Design the folding blade for a two-bladed propeller that turns anticlockwise seen from above. Each pair must lift 4.1 N at 4,600 rpm with as little power as possible, and 11 N at 7,500 rpm.

The blade swings on a 3 mm pin, 9.6 mm from the shaft, in a slot 3.1 mm high. A soft friction washer, 0.45 mm thick when free, shares that slot and must be squeezed a little. The hub's middle block begins 4.05 mm from the pin's axis. The blade should swing about 100° either way for stowing.

The next rotor limits the tip to 143 mm from the shaft. Twigs and grit will hit the edges, and it rains at times. Two of the aircraft's four rotors turn this way: 60,000 blades a year.

Low power at a given lift means a large disc, so I use nearly all the room: the tip is 129.5 mm from the pin, 139.1 mm from the shaft.

The twist falls from 24° near the root to 10.5° at the tip, so that the outer blade works at a nearly constant pitch of about 160 mm. The chord is about 25 mm inboard, 23 mm seen from above, and narrows toward a small tip. Thickness goes from 2.6 to 1 mm.

At 60,000 a year the blade is moulded. PA6-GF30 is stiff and survives knocks. Both edges keep a 0.7 mm land, which fills properly and doesn't chip like a knife edge. The mould parts along the twisted chord.

The eye is 7.6 mm across, so it turns 0.25 mm clear of the hub's block. It is 2.8 mm thick and squeezes the washer to 0.3 mm. At 7,500 rpm a blade of about 4.5 g pulls with roughly 180 N. Beside the 3.16 mm hole, 12.4 mm² carry it at about 15 MPa.

CAD program (CadQuery, mm):

```python
"""Blade CCW."""

import math
import cadquery as cq

PIVOT_D = 3
BLADE_EYE = 7.6
BLADE_ROOT = 2.8
BLADE = [(2, 3.3, -3.3, 0, 2.6), (6, 3.5, -3.6, 1, 2.6), (10, 4.4, -5.4, 9, 2.5), (15, 6.2, -9.5, 18, 2.3), (22, 8.5, -13, 24, 2.2), (32, 10, -13.3, 23.5, 2.1),
         (47, 10.2, -12.7, 21, 2), (65, 9.7, -11.6, 18, 1.8), (83, 9.3, -10.3, 15.5, 1.6), (100, 8.8, -9.2, 13.5, 1.4), (113, 7.8, -8.6, 12, 1.3),
         (121, 4.8, -8.4, 11.5, 1.2), (126, -0.3, -8.3, 11, 1.1), (129.5, -5, -8, 10.5, 1)]  # station, leading edge, trailing edge, twist, thickness
BLADE_LAND, BLADE_CONE = 0.7, 3


def rise(angle):
    return math.tan(math.radians(angle))


def chord_height(x, y, twist):
    return y * rise(twist) + BLADE_CONE * (x / BLADE[-1][0]) ** 3


def blade_section(x, lead, trail, twist, thick):
    """An aerofoil with a small land at both edges; near the eye it fills out to a bar."""
    bar = max(0, 1 - (x - BLADE[0][0]) / 14)
    land = BLADE_LAND + (thick - 0.6 - BLADE_LAND) * bar
    sides = []
    for way, share in ((1, 0.8 - 0.3 * bar), (-1, 0.2 + 0.3 * bar)):
        spots = ((0, 0), (0.1, 0.68), (0.33, 1), (0.66, 0.68), (1, 0))
        side = []
        for f, full in spots:
            y = lead + (trail - lead) * f
            z = chord_height(x, y, twist) + way * (land / 2 + (thick - land) * share * full)
            side.append(cq.Vector(x, y, z))
        sides.append(side)
    upper, lower = sides
    curves = [cq.Edge.makeSpline(side, parameters=[0, 0.1, 0.33, 0.66, 1]) for side in sides]
    return cq.Wire.assembleEdges([curves[0], cq.Edge.makeLine(upper[-1], lower[-1]), curves[1], cq.Edge.makeLine(lower[0], upper[0])])


def make_blade_ccw():
    blade = cq.Workplane(obj=cq.Solid.makeLoft([blade_section(*row) for row in BLADE]))
    eye = cq.Workplane("XY").circle(BLADE_EYE / 2).circle(PIVOT_D / 2 + 0.08).extrude(BLADE_ROOT / 2, both=True)
    return blade.union(eye)


result = make_blade_ccw()
```
